Under a screw jack, the tail of the lifting screw runs down into the open when the table is lowered. This part encloses it, keeping grit out and grease in. It hangs from a boss under the jack, with an M68 x 2 internal thread 16 mm deep and a 4 mm run-out groove above that. Measured down from the boss's face, the tail is 55.4 mm across and reaches 205 mm at its lowest. The frame leaves a hole 95 mm in diameter and 242 mm deep. A steel disc, 63.7 mm across and 3 mm thick, is welded in to close the bottom. No working load acts on the part, only its own weight and knocks during fitting. The yearly number is 300.

With no load to carry, the wall only has to take a thread and a weld. I start from S235 steel tube, 69.85 mm outside with a 4 mm wall, which welds easily and needs turning only at its two ends. Its 61.85 mm bore leaves 3.2 mm round the moving tail.

The upper end is turned to 68 mm over 16 mm: 12 mm of thread, and a 4 mm relief beside the shoulder so that the tube screws up tight against the boss. The relief is 65.2 mm across, which leaves 1.7 mm of wall: the thinnest place, and the one to protect from knocks.

The tube hangs 212 mm below the boss. A 64 mm recess at the bottom, 3 mm deep, seats the disc flush on a 1 mm ledge with a small gap round it for the weld. The tail then stops 4 mm above the disc.

CAD program (build123d, mm):

```python
"""Rear tube. z = 0 is the shoulder that meets the boss under the base."""

from build123d import *

EDGE = 1  # chamfer round the outside of the bottom end
RELIEF_W = 4
RELIEF_DEPTH = 2.8
BOSS_H = 18
TUBE_D, TUBE_WALL, TUBE_END = 69.85, 4, -230  # the end is measured from the jack's mounting face, BOSS_H above the shoulder
TUBE_THREAD, TUBE_THREAD_L = 68, 16
CAP_T, CAP_D = 3.04, 64


def half_section(points):
    """A turned piece's half section through (diameter, z) points."""
    with BuildSketch(Plane.XZ) as section:
        with BuildLine():
            Polyline([(d / 2, z) for d, z in points], close=True)
        make_face()
    return section.sketch


TUBE_L, TUBE_BORE = -BOSS_H - TUBE_END, TUBE_D - 2 * TUBE_WALL
TUBE_RELIEF_D = TUBE_THREAD - RELIEF_DEPTH

with BuildPart() as tube:
    threaded = [(TUBE_THREAD - 3, TUBE_THREAD_L), (TUBE_THREAD, TUBE_THREAD_L - 1.5), (TUBE_THREAD, RELIEF_W), (TUBE_RELIEF_D, RELIEF_W), (TUBE_RELIEF_D, 0)]
    capped = [(TUBE_D, EDGE - TUBE_L), (TUBE_D - 2 * EDGE, -TUBE_L), (CAP_D, -TUBE_L), (CAP_D, CAP_T - TUBE_L), (TUBE_BORE, CAP_T - TUBE_L)]
    revolve(half_section([(TUBE_BORE, TUBE_THREAD_L), *threaded, (TUBE_D, 0), *capped]), Axis.Z)

result = tube.part
```
